This is the pivot at one side of a robot's elbow. All positions are distances from the arm's middle plane. The elbow housing offers a 58 mm bore from 24 to 108, with an M16 thread in its floor. The lower arm's ear turns round the pivot on a taper roller bearing, 60 bore, from 125 to 148.75, with a 1 mm preload shim outside it. Lip seals run at 115 to 123 on 59.9 mm and at 157 to 169 on 75 mm. Further out hangs a spring cylinder: its eye bearing, 40 bore, sits from 252 to 292 and is held by an M40x1.5 nut, 11 thick. The cylinder pulls with 9.8 kN at 272, and no play is allowed in the housing. We need 2,000 a year, two per robot.

The pull acts 135 mm outside the bearing, so the housing end sees 9.8 × 135 = 1,320 N m. On a 58 mm shank that is about 69 MPa, easy for 42CrMo4. The harder demand is no play under a load that swings, so the shank is 0.06 mm larger than its bore and is shrunk in over nearly the full 84 mm.

The shaft is turned in steps that shrink outwards from a 75 mm collar, with seats and seal tracks ground. The collar backs the shim and carries the outer seal, with a lead-in for its lip. The bearing seat is 0.03 mm tight. Outboard, the shaft is 60 mm, then a 50 mm shoulder, the 40 mm eye seat, a thread undercut and 15 mm of M40x1.5.

A 17.5 mm hole runs right through for a long M16 screw into the housing. Its head sinks in a 26 mm bore at the outer end, clear of the nut.

The part in CadQuery (millimetres):

```python
"""Stub shaft. Its shank is chilled and shrunk into the elbow housing, and carries the spring's moment without play; the screw only holds it on the socket's floor."""

import math
import cadquery as cq

LEAD = 0.4
PLAY = 0.04
NIP = 0.03
GRIP = 0.06
RAMP_ANGLE = 30  # lead-in for the lip of a shaft seal, DIN 3760
TAPER = 1.5  # length of the lead-in to a seat that is only a little larger than its shaft
SHIM = 1  # nominal; each shim is chosen at assembly
CLEAR = {3: 3.4, 4: 4.5, 5: 5.5, 6: 6.6, 8: 9, 10: 11, 12: 13.5, 16: 17.5, 20: 22, 30: 35}
ELBOW_BEARING_BORE = 60
ELBOW_BEARING_WIDTH = 23.75
ELBOW_SEAL_SHAFT = 75
EAR_SEAL_SHAFT = 59.9
EAR_SHOULDER = 125
EYE_W = 40
CYLINDER_Y = 272
LEG_Y = 108
STUB_D = 58
STUB_DEPTH = 84
STUB_GRIP = 258


def ramp_length(depth):
    return depth / math.tan(math.radians(RAMP_ANGLE))


def contour(steps, start=0, track=None):
    """Points (r, z) along such steps, with a lead-in chamfer on every proud edge, and a taper where a shaft grows only a little."""
    points, z = [], start
    for k, (d, length) in enumerate(steps):
        drops = [(d - steps[j][0]) / 2 if 0 <= j < len(steps) else 9 for j in (k - 1, k + 1)]
        first, last = (drop > 1.5 * LEAD for drop in drops)
        deep = long = LEAD
        if track and 0 <= d - track[0] <= 1:
            deep = track[1] + (d - track[0]) / 2
            long = ramp_length(deep)
        points += [(d / 2 - deep, z), (d / 2, z + long)] if first else [(d / 2, z + TAPER * (drops[0] > 0))]
        z += length
        points += [(d / 2, z - long), (d / 2 - deep, z)] if last else [(d / 2, z)]
    return points


EAR_SEAL_Y = EAR_SHOULDER - 2
EYE_FROM = CYLINDER_Y - EYE_W / 2
EYE_END = [(40 - PLAY, EYE_W - 4), (37, 4), (40, 15)]
COLLAR_FROM = EAR_SHOULDER + ELBOW_BEARING_WIDTH + SHIM
STUB_STEPS = [
    (STUB_D - 0.3, 3),
    (STUB_D + GRIP, STUB_DEPTH - 2),
    (EAR_SEAL_SHAFT, EAR_SEAL_Y - LEG_Y - 1),
    (ELBOW_BEARING_BORE + NIP, COLLAR_FROM - EAR_SEAL_Y),
    (ELBOW_SEAL_SHAFT, 175 - COLLAR_FROM),
    (60, EYE_FROM - 179),
    (50, 4),
    *EYE_END,
]
STUB_START = LEG_Y - STUB_DEPTH
STUB_LENGTH = sum(length for _, length in STUB_STEPS)

outer = contour(STUB_STEPS, STUB_START, track=(ELBOW_SEAL_SHAFT, 2))

result = (
    cq.Workplane("XZ")
    .polyline([(0, outer[0][1]), *outer, (0, outer[-1][1])])
    .close()
    .revolve(360, (0, 0, 0), (0, 1, 0))
    # screw way, with room for the screw's head
    .faces(">Z")
    .workplane(origin=(0, 0, 0))
    .cboreHole(CLEAR[16], 26, STUB_LENGTH - STUB_GRIP)
)
```
